Several small units ride on top of a moving head; give them one carrier. The datum is the centre of the head's flat top cover: x right, y back, z up, in mm.

- **Cover:** 58 x 68; four M5 screws go down through it at (±22.5, ±28), and will hold the carrier under their heads.
- **Drag chain:** its end tab lies at z = 4, with M4 screws at (38, 117.5) and (38, 131.5). Left of x = 26 its links, 28 wide, hang through this level.
- **Regulator:** its foot lies at z = -17, with M3 at (-76, -15) and (-52, 23). A 24 mm bowl hangs through at (-64, 4).
- **Junction box:** M3 at (48, 6) and (88, 6).
- **Valves, upright on the plane y = -44, facing forward:** M3 at x, z = (-24, 38), (6, 38); (22, 29), (52, 29); (130, 30), (154, 13); (-25, 73), (-15, 73).

Right of x = 29 a motor lies 1.5 below z = 0. Units weigh under 120 g each, but the head starts and stops every second. Sixty a year.

Everything hangs on the cover's four screws, so I want one piece that is stiff without ribs and thick enough to tap. Sheet of 4 mm gives an M3 screw eight turns and an M4 between five and six, and no nuts are needed where fingers can't reach. The alloy is 5052-H32, because the folds have a 4 mm inside radius, where 6061-T6 could crack.

The floor lies flat on the cover and stays at z = 0 over the motor. At the left, two folds step it down by 21 mm to the regulator's level, with a 25 mm hole for the bowl. A third fold raises the front wall for the valves. I cut the wall's top to follow them: 80 mm high at the small valve on the left, falling to 32 mm at the far right. An arm 50 mm wide runs back to y = 142 for the chain.

The blank is laser-cut and folded over a narrow die, since the step is short. Tumbling then breaks its edges.

The model, in FreeCAD:

```python
"""Valve shelf. Lies on the head's top cover at z = 0. It steps down on the left for the regulator, and has a wall for the valves and an arm for the chain."""

import math

import FreeCAD as App
import Part
from FreeCAD import Vector

X, Y, Z = Vector(1, 0, 0), Vector(0, 1, 0), Vector(0, 0, 1)
SIDES = (-1, 1)


def corners(a, b):
    """The four corners of an a by b pattern about the origin."""
    return [(i * a / 2, j * b / 2) for i in SIDES for j in SIDES]


def span(half):
    return (-half, half)


CLEAR = {3: 3.4, 4: 4.5, 5: 5.5, 6: 6.6, 8: 9}
PROFILE = 45
END_SCREWS = corners(45, 56)
CARRIAGE_Z = (10, 46)
BEAM_Y = 670
HEAD_X = 360
X_CHAIN = (28, 22, 25)
X_CHAIN_Y = 714
X_CHAIN_ENDS = (330, 386)
CHAIN_SCREW = 12
BACK_T = 12
Z_MODULE_Y = BEAM_Y - CARRIAGE_Z[1] - BACK_T - PROFILE / 2
SHELF_T, SHELF_X, SHELF_Y, SHELF_DROP, SHELF_ARM = 4, (-85, -40, 95), (-44, 36), 21, (50, 142)
SHELF_WALL = [(161, 32), (55, 38), (5, 46), (-11, 46), (-11, 80), (-29, 80)]
AIR_VALVES, AIR_VALVE_SCREWS = (((-9, 31), 0, -1), ((37, 22), 0, 1), ((138, 16), -35, -1)), ((-15, 7), (15, 7))
DUMP_AT = (-20, 73)
DUMP_SCREWS = (-5, 5)
REGULATOR_AT = (-64, 4)
REGULATOR_SCREWS = ((-12, -19), (12, 19))
BOWL_D = 24
JUNCTION_AT = (68, 6)
JUNCTION_SCREWS = (-20, 20)


def at(point, x, y):
    """A place whose x and y axes point along x and y."""
    return App.Placement(point, App.Rotation(x, y, x.cross(y), "ZXY"))


def drill(points, way, d, depth):
    """Holes that start at the points and run along a way."""
    return [Part.makeCylinder(d / 2, depth, Vector(*p), way) for p in points]


def outline(points):
    """A face through corner points; a third number rounds that corner."""
    spots = [Vector(p[0], p[1], 0) for p in points]
    ends, arcs = [], []
    for i, p in enumerate(spots):
        radius = points[i][2] if len(points[i]) > 2 else 0
        if not radius:
            ends.append((p, p))
            arcs.append(None)
            continue
        a = (spots[i - 1] - p).normalize()
        b = (spots[(i + 1) % len(spots)] - p).normalize()
        half = a.getAngle(b) / 2
        reach = radius / math.tan(half)
        middle = p + (a + b).normalize() * (radius / math.sin(half) - radius)
        ends.append((p + a * reach, p + b * reach))
        arcs.append(Part.Arc(ends[-1][0], middle, ends[-1][1]).toShape())
    edges = []
    for i, arc in enumerate(arcs):
        edges.append(Part.LineSegment(ends[i - 1][1], ends[i][0]).toShape())
        if arc:
            edges.append(arc)
    return Part.Face(Part.Wire(edges))


def folded(points, t):
    """The section of a folded sheet: one face runs through the points, and the metal lies to its left."""
    points = [Vector(p[0], p[1], 0) for p in points]
    ways = [(b - a).normalize() for a, b in zip(points, points[1:])]
    near, far = [], []
    for p, a, b in zip(points, [ways[0], *ways], [*ways, ways[-1]]):
        q, turn = p + Z.cross(a + b) * (t / (1 + a.dot(b))), a.cross(b).z
        radii = (0, 0) if abs(turn) < 1e-6 else (2 * t, t) if turn > 0 else (t, 2 * t)
        near.append((p.x, p.y, radii[0]))
        far.append((q.x, q.y, radii[1]))
    return outline(near + far[::-1])


def flange(start, end, out, up, t, height):
    """Folds a flange up from an edge of a sheet's outer face; the edge lies two thicknesses inside the flange's outer face."""
    section = folded([(-t, 0), (2 * t, 0), (2 * t, height)], t)
    section.Placement = at(start, out, up)
    return section.extrude(end - start)


def chain_screws(width):
    return span(width / 4)


def air_valve_place(middle, tilt):
    """On the shelf's upright wall."""
    return at(Vector(middle[0], SHELF_Y[0], middle[1]), X, Z) * App.Placement(Vector(0, 0, 0), App.Rotation(Z, tilt))


t, (left, step, right), (front, rear), low = SHELF_T, SHELF_X, SHELF_Y, -SHELF_DROP
arm = X_CHAIN_ENDS[1] + 1 - HEAD_X

sheet = folded([(left, low), (step + t, low), (step + t, 0), (right, 0)], t)
sheet.Placement = at(Vector(0, front + 2 * t, 0), X, Z)
sheet = sheet.extrude(Y * (rear - front - 2 * t))

chain_arm = outline([(arm, rear), (arm + SHELF_ARM[0], rear), (arm + SHELF_ARM[0], SHELF_ARM[1], 3), (arm, SHELF_ARM[1], 3)]).extrude(Z * t)

fold = flange(Vector(SHELF_WALL[-1][0], front + 2 * t, 0), Vector(right, front + 2 * t, 0), Y * -1, Z, t, 3 * t)

wall = outline([(SHELF_WALL[-1][0], 2 * t), (SHELF_WALL[0][0], 2 * t), *[(*p, 3) for p in SHELF_WALL]])
wall.Placement = at(Vector(0, front, 0), X, Z)
wall = wall.extrude(Y * t)

shelf = sheet.multiFuse([chain_arm, fold, wall]).removeSplitter()

holes = drill([(*p, 0) for p in END_SCREWS], Z, CLEAR[5], t)
holes += drill([(JUNCTION_AT[0] + x, JUNCTION_AT[1], 0) for x in JUNCTION_SCREWS], Z, 3, t)
holes += drill([(*REGULATOR_AT, low)], Z, BOWL_D + 1, t)
holes += drill([(REGULATOR_AT[0] + x, REGULATOR_AT[1] + y, low) for x, y in REGULATOR_SCREWS], Z, 3, t)
holes += drill([(X_CHAIN_ENDS[1] + CHAIN_SCREW - HEAD_X, X_CHAIN_Y - Z_MODULE_Y + y, 0) for y in chain_screws(X_CHAIN[0])], Z, 4, t)
holes += drill([air_valve_place(middle, tilt).multVec(Vector(*p, 0)) for middle, tilt, _ in AIR_VALVES for p in AIR_VALVE_SCREWS], Y, 3, t)
holes += drill([air_valve_place(DUMP_AT, 0).multVec(Vector(x, 0, 0)) for x in DUMP_SCREWS], Y, 3, t)

result = shelf.cut(holes)
Part.show(result)
```
